This is the right-hand fixed rail of a two-stage stacker mast. Heights are from the floor, widths from the truck's centre line.

- Two rollers, 89.6 in diameter and 27 wide, centred 312.5 out and 360 apart in height, run in it. They press forward and backward with 16 kN each. The lower travels from 115 to 1,470 high, the upper from 475 to 1,830.
- A bronze pad on each roller's end, 330.5 out, bears sideways on the rail.
- Three cross plates join its front, 60 mm ahead of the rollers' axes.
- The moving mast comes down onto its top end at 1,890.
- Free width: from the moving mast at 295 to a lift cylinder at 347. That cylinder stands on a plate welded under the rail.
- A guard pane is held on its front by two M5 screws, 318 out, at 940 and 1,130.
- 200 a year.

Rolled mast channel already has the shape that this rail needs: 120 x 48 mm with 15 mm walls, open toward the moving mast. Its inside is 90 mm, so the rollers have 0.4 mm of play, and its web lies 0.5 mm beyond the pads. Sawing to length is the only forming step.

It runs from 55 to 1,890 mm. That covers the rollers with 15 mm to spare at each end of their travel, and the sawn top is the moving mast's lower stop.

The roller pair bends it with 16 kN x 360 mm = 5.8 kN m; on 81,800 mm³ that is 70 MPa. The tracks are worked harder: about 730 MPa of contact pressure, above the 640 or so where S355 starts to yield, so they will bed in.

The M5 threads are blind. Their core holes end 3.6 mm short of the track, so no roller crosses a hole.

CAD program (OpenSCAD, mm):

```openscad
// Right outer channel.
//
// x runs rearward from the rollers' axes, y from the rail's back, 346 out, toward the truck's centre line, z up from the floor.

$fn = 96;

CHANNEL_H = 120;
CHANNEL_W = 48;
CHANNEL_T = 15;
OUTER_X = 346;
OUTER_Z = [55, 1890];
GUARD_SCREW_X = 318;
GUARD_SCREW_Z = [940, 1130];
PITCH = 0.8;  // M5
CORE = 4.2;
eps = 0.01;


// A blind thread up from z = 0, with its core hole three pitches deeper.
module tapped(d, depth) {
    translate([0, 0, -eps]) {
        cylinder(d = d, h = depth + eps);
        cylinder(d = CORE, h = depth + 3 * PITCH + eps);
    }
}

// A mast channel with its back on y = 0, open toward +y.
module channel(low, high) {
    half = CHANNEL_H / 2;
    translate([0, 0, low])
        linear_extrude(high - low)
            polygon([
                [half, 0], [half, CHANNEL_W],
                [half - CHANNEL_T, CHANNEL_W], [half - CHANNEL_T, CHANNEL_T],
                [CHANNEL_T - half, CHANNEL_T], [CHANNEL_T - half, CHANNEL_W],
                [-half, CHANNEL_W], [-half, 0]
            ]);
}

difference() {
    channel(OUTER_Z[0], OUTER_Z[1]);
    for (z = GUARD_SCREW_Z)
        translate([-CHANNEL_H / 2, OUTER_X - GUARD_SCREW_X, z])
            rotate([0, 90, 0])
                tapped(5, 9);
}
```
